A robot's vertical screw shaft turns in a nut that must stand above the belts in its arm. I need the piece that carries this nut. Take the shaft's axis as datum, with x toward the arm's tip.

The nut's housing is 56 mm across, with a 72 mm flange on top and four 4.5 mm holes on a 64 mm circle, at 0, 90, 180 and 270°. The arm's flat rim lies 6 mm below the flange. It has M4 threads at radius 41.5 mm (40, 110, 250 and 320°) and 5 mm dowels at radius 40.5 mm (60 and 300°), 5.5 mm high. They must bring the nut into line with a second one below.

A circuit board stands on two M3 posts at x = -47, y = ±24 mm. The cover's wall is 46 mm from the axis round the tip, and a motor plate begins at x = -63. The lift pulls and pushes with 375 N at peak. If it runs into its lower stop, a blow of about 10 J also drives the nut down, through a rubber bumper. Twenty a year.

The nut must line up with another one below it, so position matters more than strength. The blank is laser-cut from 6 mm 6061 plate. The 56 mm seat, the threads and the reamed 5.03 mm dowel holes are then made in one set-up on the mill, which keeps them true to each other.

The 6 mm thickness fills the given height and gives the M4 threads one and a half diameters. At 375 N, each of the four screws takes about 94 N. A blow from the lower stop presses the ring onto the arm's rim instead of pulling on the screws; how it stands that is to be tested.

The outside is 90 mm across, 1 mm inside the cover. The arm's screws just fit between the flange and this edge: their 7 mm heads clear the flange by 2 mm, and 1.25 mm of metal is left outside their holes.

A tab, 62 mm wide, reaches back to x = -54 for the board's posts and stays 9 mm clear of the motor plate. Fillets of 6 mm blend it into the ring.

CAD program (build123d, mm):

```python
"""Nut ring. Carries the screw nut above the pulleys, and the junction board on its tab"""

import math
from build123d import *

CLEAR = {3: 3.4, 4: 4.5, 5: 5.5, 6: 6.6, 8: 9.0, 10: 11.0}  # ISO 273 medium
LINK = 225.0
DOWEL_PLAY = 0.03
NUT_D = 56.0
NUT_CIRCLE = 64.0
NUT_RING_R = 45.0
NUT_RING_THICK = 6.0
NOSE_CIRCLE = 41.5
NUT_RING_ANGLES = (40, 110, 250, 320)
RING_DOWEL = (5.0, 12.0)
RING_DOWEL_R = 40.5
RING_DOWEL_ANGLES = (60, 300)
BOARD_SCREWS = 48.0
BOARD_X = 178.0
HANGING = (Align.CENTER, Align.CENTER, Align.MAX)
CUT = Mode.SUBTRACT


def circle_of(diameter, count, z=0.0, start=0.0):
    return [polar(diameter / 2, start + k * 360 / count, z) for k in range(count)]


def polar(radius, angle, z=0.0, x=0.0):
    return (x + radius * math.cos(math.radians(angle)), radius * math.sin(math.radians(angle)), z)


def pair(pitch, z=0.0, along_y=False):
    return [(0, side * pitch / 2, z) if along_y else (side * pitch / 2, 0, z) for side in (-1, 1)]


def drilled(d, depth, spots):
    """Holes that go in against the z axis of each spot."""
    with Locations(*spots):
        Cylinder(d / 2, depth, align=HANGING, mode=CUT)


def ring_dowels(z, x=0.0):
    """They bring the screw nut into line with the spline nut."""
    return [polar(RING_DOWEL_R, angle, z, x) for angle in RING_DOWEL_ANGLES]


t, tab = NUT_RING_THICK, BOARD_X - LINK
with BuildPart() as ring:
    with BuildSketch() as blank:
        Circle(NUT_RING_R)
        with Locations(((tab - 7) / 2, 0)):
            RectangleRounded(7 - tab, BOARD_SCREWS + 14, 5)
        fillet([v for v in blank.vertices() if abs(math.hypot(v.X, v.Y) - NUT_RING_R) < 0.01 and v.X < 0], 6)
    extrude(amount=t)
    drilled(NUT_D, t, [(0, 0, t)])
    drilled(4, t, circle_of(NUT_CIRCLE, 4, t))
    drilled(CLEAR[4], t, [polar(NOSE_CIRCLE, angle, t) for angle in NUT_RING_ANGLES])
    drilled(RING_DOWEL[0] + DOWEL_PLAY, t, ring_dowels(t))
    drilled(3, t, [(tab, y, t) for _, y, _ in pair(BOARD_SCREWS, 0, True)])

result = ring.part
```
